A light unit plugs onto the tail of a toy quadcopter and comes off by hand; 100,000 a year. This is its lower half. Datum: the middle of the tail's face, level with the top edge of the belly's wall, which is 1.12 mm thick. Two ways lead 9.1 mm into the tail. At its face they run from 5.4 to 6.85 mm either side of centre; from 2.4 mm in, their inner walls stand 5.52 mm out. At the face their floors are level with the datum, and their roofs 4.5 mm up on the left, seen from behind, and 3.3 mm on the right; over the last 2.8 mm the floors are 0.12 mm up, and the roofs 4.38 and 3.18 mm. The upper half meets this one 9.6 mm up, on an outline 26.4 mm wide at the tail, 28.2 mm at 6.9 mm back and 19.2 mm at 13.9 mm back. A circuit board lies 5 mm up, with its screw 9 mm back and its plug facing the tail 4 mm up. On each side a wing of the board, 3 mm wide and 6.3 mm back, reaches 12.4 mm out and carries a lamp under a rod. Two 3.2 mm light rods, held over 5.5 mm, leave 13.7 mm either side, 8 mm back and 12.3 mm up, leaning 27° from upright, toward a line 32° back from straight outward. The unit must not go on upside down or rattle.

Rails, a spring and half of two leaning sockets come out of one ABS moulding. Two 1.2 mm thick rails run in the ways. These are 0.25 mm wider at the tail's face, but further in their inner walls press each rail outward by 0.02 mm, so the unit doesn't rattle sideways. Floors and roofs press as much on the rails' tips and on pads at their roots, so it doesn't rattle up and down either. The rails are 4.3 and 3.1 mm high, so the unit fits one way up only.

Between them a leaf 6.2 mm wide and 1 mm thick carries a 0.7 mm hook. It lifts 0.6 mm over the belly's wall on a free length of 7.9 mm, so the strain is 1.5 x 1.0 x 0.6 / 7.9² = 1.4 %, which ABS stands. The hook's 50° face stays pressed on the wall, with the leaf still bent 0.2 mm, and this pulls the unit against the tail. It also lets go when pulled.

A round socket leaning at 27° would need a slide in the mould. I split each along its axis, and this part carries the outer half, with 0.1 mm round the rod for glue. The screw's boss has a 3.15 mm well from below for the driver.

The model, in CadQuery:

```python
"""Module tub, the light unit's lower half. x runs to the left seen from behind, y back and z up; the brief's datum is at (0, 51.6, 20)."""

from math import radians, tan
import cadquery as cq

WALL = 1.0
STOUT_WALL = 1.12
DRAFT = 1.0
GAP = 0.15
CLEAR_D = 1.4
WELL_D, WELL_BOSS_D = 3.15, 5  # a deep counterbore passes the 3 mm bar of a PH0 driver
LEAD_IN, CRUSH = 0.4, 0.02
TAIL_Y = 51.6
SEAM = 0.1
MODULE_PLAN, MODULE_Z, MODULE_DRAFT = [(13.2, 51.6, 2.4), (14.1, 58.5, 2.4), (9.6, 65.5, 1.2)], (20.1, 29.6, 35.2), 6
FIN_PITCH, FIN_W, FIN_Y, FIN_COUNT, FIN_PAD_X = 2.3, 1.25, 66.7, 5, (6.6, 9)
SOCKET_AT, SOCKET_D, ROD_LEAN, ROD_HEADING = (13.7, 59.6, 32.3), 5.7, 27, 32
ROD_D = 3.2
ROD_IN = 5.5
TONGUE_X = (5.5, 6.7)
TONGUE_Y = (42.5, 58)
JAMB_X = 8.2
RAIL_TOPS = {1: 24.4, -1: 23.2}  # unequal, so that the module goes in one way up only
CLICK_X, CLICK_DEPTH, CLICK_RAMP, CLICK_PRELOAD = 3.1, 0.7, 50, 0.2
MODULE_BOARD_X = 5.2
MODULE_BOARD_Z = 25
MODULE_SCREW_Y = 60.6
ROD_LED_AT, WING_W = (10.9, 57.9), 3  # where the rod's axis meets the board's top, 1.6 below its foot


def figure(corners, inset=0):
    """A polygon through (u, v) or (u, v, corner radius)."""
    plan = cq.Wire.makePolygon([cq.Vector(*c[:2]) for c in corners], close=True)
    for u, v, r in (c for c in corners if len(c) > 2 and c[2]):
        corner = min(plan.Vertices(), key=lambda p: (p.Center() - cq.Vector(u, v)).Length)
        plan = plan.fillet2D(r, [corner])
    if inset:
        plan = plan.offset2D(-inset, "intersection")[0]
    return plan


def symmetric(corners):
    return [*corners, *((-c[0], *c[1:]) for c in reversed(corners))]


def prism(plan, wide, narrow, draft=DRAFT, on="XY"):
    """A plan drawn along the plane's normal, drafted from its wide end to its narrow end."""
    body = cq.Workplane("XY").add(plan).toPending().extrude(abs(narrow - wide), taper=draft).val()
    if narrow < wide:
        body = body.mirror("XY")
    return body.moved(cq.Location(cq.Plane.named(on)) * cq.Location((0, 0, wide)))


def block(x0, x1, y0, y1, wide, narrow, draft=0, r=0):
    return prism(figure([(x0, y0, r), (x1, y0, r), (x1, y1, r), (x0, y1, r)]), wide, narrow, draft)


def across(profile, x0, x1):
    """A side profile in (y, z), drawn from x0 to x1."""
    return prism(profile, x0, x1, 0, "YZ")


def along(profile, wide_y, narrow_y, draft=0):
    """A front profile in (x, z), drawn from one y to another."""
    return prism(profile, -wide_y, -narrow_y, draft, "XZ")


def pin(at, d, wide, narrow, draft=0):
    return prism(cq.Wire.makeCircle(d / 2, cq.Vector(*at), cq.Vector(0, 0, 1)), wide, narrow, draft)


def turned(corners):
    """A profile in (r, z), turned about z."""
    return cq.Workplane("XZ").polyline(corners).close().revolve(360, (0, 0, 0), (0, 1, 0)).val()


def both(*shapes):
    return [s for shape in shapes for s in (shape, shape.mirror("YZ"))]


def module_plan(t=0):
    return figure(symmetric(MODULE_PLAN), t)


SOCKET = cq.Location(SOCKET_AT, (0, 0, 1), ROD_HEADING)
ROD_SEATS = [cq.Location((side * SOCKET_AT[0], *SOCKET_AT[1:]), (0, 0, 1), 90 - side * (90 - ROD_HEADING))
             * cq.Location((0, 0, 0), (0, 1, 0), ROD_LEAN) for side in (1, -1)]


def sockets():
    """Each socket is split along its axis: the tub carries its outer half and the lid its inner half."""
    return [pin((0, 0), SOCKET_D, 0, -14, 2).moved(seat) for seat in ROD_SEATS]


def rod_bores():
    """They leave room for the glue."""
    r = ROD_D / 2 + SEAM
    return [turned([(0, -ROD_IN - GAP), (r, -ROD_IN - GAP), (r, -0.3), (r + 0.25, 0), (0, 0)]).moved(seat) for seat in ROD_SEATS]


def socket_shadows(width):
    """What lies under the outer half of each leaning socket."""
    return [along(figure([(0, 0), (0, -14), (12, -18), (12, 0)]), -width / 2, width / 2).moved(seat) for seat in ROD_SEATS]


def lead_door():
    return block(0.05 - TONGUE_X[1], TONGUE_X[1] - 0.05, TAIL_Y - 1, TAIL_Y + 2.3, MODULE_Z[1] + 1, MODULE_Z[0] + WALL, 0.6)


def tongue_rail(side):
    """A pointed rail. Pads at its root close the tail's slot; its tip is pinched between the guides."""
    (inner, outer), (tip, root), bottom, top, pad = TONGUE_X, TONGUE_Y, MODULE_Z[0], RAIL_TOPS[side], SEAM + CRUSH
    rail = across(figure([(tip, bottom + LEAD_IN), (tip + 1, bottom), (TAIL_Y - 1.3, bottom), (TAIL_Y - 0.7, bottom - pad), (TAIL_Y, bottom - pad),
                          (TAIL_Y + 0.3, bottom), (root, bottom), (root, bottom + WALL), (TAIL_Y + 2, top + pad), (TAIL_Y - 0.7, top + pad),
                          (TAIL_Y - 1.3, top), (tip + 1, top), (tip, top - LEAD_IN)]), -JAMB_X, JAMB_X)
    plan = figure([(side * x, y) for x, y in ((inner + 0.35, tip), (outer - 0.35, tip), (outer, tip + 1.2), (outer, root + 1), (inner, root + 1),
                                              (inner, tip + 1.2))])
    return rail.intersect(prism(plan, bottom - pad, top + 1, 0.55))


def tongue():
    """Two rails that slide into the tail, and between them a leaf whose ramp clicks behind the belly's wall and stays bent there."""
    root, bottom, slope = TONGUE_Y[1], MODULE_Z[0], tan(radians(CLICK_RAMP))
    start = TAIL_Y - STOUT_WALL + (SEAM + CLICK_PRELOAD) / slope
    crest = start - CLICK_DEPTH / slope
    leaf = figure([(root, bottom), (start, bottom), (crest, bottom - CLICK_DEPTH), (crest - 0.3, bottom - CLICK_DEPTH), (crest - 1.9, bottom + 0.1),
                   (crest - 1.9, bottom + WALL), (root, bottom + WALL)])
    return [*map(tongue_rail, RAIL_TOPS), across(leaf, -CLICK_X, CLICK_X)]


def wing_pockets():
    (x, y), half = ROD_LED_AT, WING_W / 2 + GAP
    return both(block(MODULE_BOARD_X, x + half, y - half, y + half, MODULE_Z[1], MODULE_BOARD_Z, 0.6, half - 0.1))


def fins(wide_z, narrow_z, lean):
    """The ribs on the module's back."""
    wall_y, back_y = MODULE_PLAN[2][1] - 1.9, FIN_Y - abs(narrow_z - wide_z) * tan(radians(lean))
    profile = figure([(wall_y, wide_z), (FIN_Y, wide_z), (back_y, narrow_z, 0.6), (wall_y, narrow_z)])
    places = (FIN_PITCH * (k - (FIN_COUNT - 1) / 2) for k in range(FIN_COUNT))
    rib = lambda x0, x1: across(profile, x0, x1).intersect(block(x0, x1, wall_y - 1, FIN_Y + 1, wide_z, narrow_z, 0.6))
    return [*(rib(x - FIN_W / 2, x + FIN_W / 2) for x in places), *both(rib(*FIN_PAD_X))]


def join(body, shapes):
    for shape in shapes:
        body = body.union(shape)
    return body


def remove(body, shapes):
    for shape in shapes:
        body = body.cut(shape)
    return body


bottom, seam, _ = MODULE_Z
boss_at = (0, MODULE_SCREW_Y)

room = cq.Workplane(obj=prism(module_plan(WALL), seam, bottom + WALL, MODULE_DRAFT))
buttress = socket_shadows(SOCKET_D + 1)[0].intersect(block(-12, 12, -SOCKET_D / 2, SOCKET_D / 2, -13, 0, 0.7).moved(SOCKET))
room = remove(room, [*both(buttress), pin(boss_at, WELL_BOSS_D, bottom, MODULE_BOARD_Z, DRAFT)])

tub = cq.Workplane(obj=prism(module_plan(), seam, bottom, MODULE_DRAFT))
tub = join(tub, [*(socket.intersect(shadow) for socket, shadow in zip(sockets(), socket_shadows(SOCKET_D + 1))),
                 *(prism(module_plan(), seam, seam + 5, 0).intersect(shadow) for shadow in socket_shadows(SOCKET_D + 0.02))])
tub = tub.cut(block(-30, 30, 30, 90, bottom - 10, bottom))
tub = join(tub, fins(seam, bottom + 2.5, MODULE_DRAFT))
tub = join(tub, both(block(TONGUE_X[0] + 0.3, JAMB_X, TAIL_Y + 0.02, TAIL_Y + 2, seam, bottom, 0.6)))  # shoulders that stop on the tail
tub = remove(tub, [room, *rod_bores(), *wing_pockets(), lead_door(), pin(boss_at, WELL_D, bottom, MODULE_BOARD_Z - 1.2, 0.6),
                   pin(boss_at, CLEAR_D, bottom, seam)])
tub = join(tub, tongue())
tub = remove(tub, both(block(CLICK_X, CLICK_X + 1.1, TAIL_Y - 0.5, TONGUE_Y[1], bottom + 2, bottom - 1)))

result = tub
```
